Under a 63 kg spraying drone, crossbars keep the splayed legs from spreading, and each end of a bar is joined to its leg by two mirrored halves that meet in the plane of both tubes; this is one of them, 8,000 a year. From the point where the axes cross, the leg is a 32 mm tube that leans 13 degrees toward the bar as it rises and has a 4.2 mm hole square to that plane 14 mm up its axis, and the bar is a level 20 mm tube that begins 24 mm from the crossing and has such a hole at 50 mm. A landing at three times the weight pulls on the bar with about 200 N, in mud, water and fertiliser.

The joint has to grip two tubes at 77 degrees to each other and carry a modest pull. A moulded shell in PA6-GF30 does this without welding thin aluminium, and it doesn't rust.

The half is a sleeve along the leg, 64 mm tall, with a socket that reaches 68 mm along the bar. The socket therefore holds 44 mm of the tube. The walls are 3.5 mm round the leg and 4 mm round the bar.

The bores match the tubes exactly, and each half stops 0.4 mm short of the middle plane. The 0.8 mm between the halves lets two M4 bolts squeeze the shells onto the tubes before the plastic meets. The same bolts pass through the tubes' holes, so the pull doesn't rely on friction alone. Raised round bosses give the bolts flat seats on the curved walls. Everything draws square to the middle plane, so a simple two-plate mould is enough.

The model, in build123d:

```python
"""Right tee half."""

import math
from build123d import *

DRAFT = 1
LEG_D = 32
LEG_SPLAY = 13
TEE_D = 40
BAR_TEE_L = 64
BAR_SOCKET_D = 28
BAR_D = 20
BAR_MOUTH = 68
BAR_BOLT = 50
TEE_BOLT = 14


def tan(angle):
    return math.tan(math.radians(angle))


def rect(x0, x1, y0, y1):
    return [(x0, y0), (x1, y0), (x1, y1), (x0, y1)]


def level(points, z):
    return [(x, y, z) for x, y in points]


def area(points):
    return sum(a[0] * b[1] - a[1] * b[0] for a, b in zip(points, [*points[1:], points[0]])) / 2


def inset(points, by):
    """The polygon with every side moved inward."""
    by, moved = math.copysign(1, area(points)) * by, []
    for k, point in enumerate(points):
        a, b, c = Vector(points[k - 1]), Vector(point), Vector(points[(k + 1) % len(points)])
        m, n = (Vector(-way.Y, way.X).normalized() for way in (b - a, c - b))
        corner = b + (m + n) * (by / (1 + m.dot(n)))
        moved.append((corner.X, corner.Y))
    return moved


def faceted(*rings, roof=None):
    """A solid of flat facets through rings of corners; a twisted facet creases outward along a diagonal."""
    rings = [[Vector(p) for p in ring] for ring in rings]
    middle = sum((p for ring in rings for p in ring), Vector()) / sum(map(len, rings))
    facets = [rings[0], *([[Vector(p) for p in facet] for facet in roof] if roof else [rings[-1]])]
    facets += [[low[k - 1], low[k], high[k], high[k - 1]] for low, high in zip(rings, rings[1:]) for k in range(len(low))]
    faces = []
    for facet in facets:
        parts = [facet]
        if len(facet) == 4:
            a, b, c, d = facet
            normal = (b - a).cross(c - a).normalized()
            if abs(twist := normal.dot(d - a)) > 1e-7:
                parts = [[a, b, c], [a, c, d]] if twist * normal.dot(middle - a) > 0 else [[a, b, d], [b, c, d]]
        faces += [Face(Wire.make_polygon(part)) for part in parts]
    return Solid(Shell(faces)).fix()


def drafted(points, z0, z1, draft=DRAFT, plane=Plane.XY):
    """A prism that has the outline at z0 and narrows toward z1; a negative draft widens it."""
    return plane * faceted(level(points, z0), level(inset(points, abs(z1 - z0) * tan(draft)), z1))


def rod(start, end, d, draft=0):
    """A cylinder, or a cone that narrows from d at its start."""
    way = Vector(end) - Vector(start)
    plane = Plane(start, z_dir=way)
    return Solid.make_cone(d / 2, d / 2 - way.length * tan(draft), way.length, plane) if draft else Solid.make_cylinder(d / 2, way.length, plane)


def post(x, y, z0, z1, d, draft=0):
    return rod((x, y, z0), (x, y, z1), d, draft)


def cut(*solids):
    add(list(solids), mode=Mode.SUBTRACT)


def spot(frame, x, y, z):
    return tuple((frame * Pos(x, y, z)).position)


def along_x(x0, x1, d, y=0, z=0, draft=0):
    return rod((x0, y, z), (x1, y, z), d, draft)


BOLT_SEAT = TEE_D / 2 + 0.5
SPLAY = Rot(0, -LEG_SPLAY, 0)
TEE_GAP = 0.4


def bolt_bosses(x, z, half):
    return [rod((x, side * half, z), (x, side * (half - 4), z), 9.5, -5) for side in (1, -1)]


BAR_TEE_ENDS = (10 - BAR_TEE_L / 2, 10 + BAR_TEE_L / 2)


def bar_tee_skin():
    """The half that lies toward -y."""
    sleeve = post(0, 0, -50, 50, TEE_D - 1) & drafted(rect(-30, 30, *BAR_TEE_ENDS), TEE_GAP, 30, DRAFT, Plane.XZ)
    socket = along_x(-BAR_MOUTH - 1, 0, BAR_SOCKET_D) & drafted(rect(-BAR_MOUTH, 10, -30, 30), TEE_GAP, 30, DRAFT, Plane.XZ)
    return SPLAY * sleeve + socket


bolts = [(*spot(SPLAY, 0, 0, TEE_BOLT)[::2], BOLT_SEAT), (-BAR_BOLT, 0, BAR_SOCKET_D / 2 + 0.5)]
with BuildPart() as tee:
    add([bar_tee_skin(), *[bolt_bosses(*bolt)[1] for bolt in bolts]])
    cut(SPLAY * post(0, 0, -50, 50, LEG_D), along_x(-BAR_MOUTH - 1, 0, BAR_D), *[rod((x, -5, z), (x, -half, z), 4.3, -DRAFT) for x, z, half in bolts])

result = tee.part
```
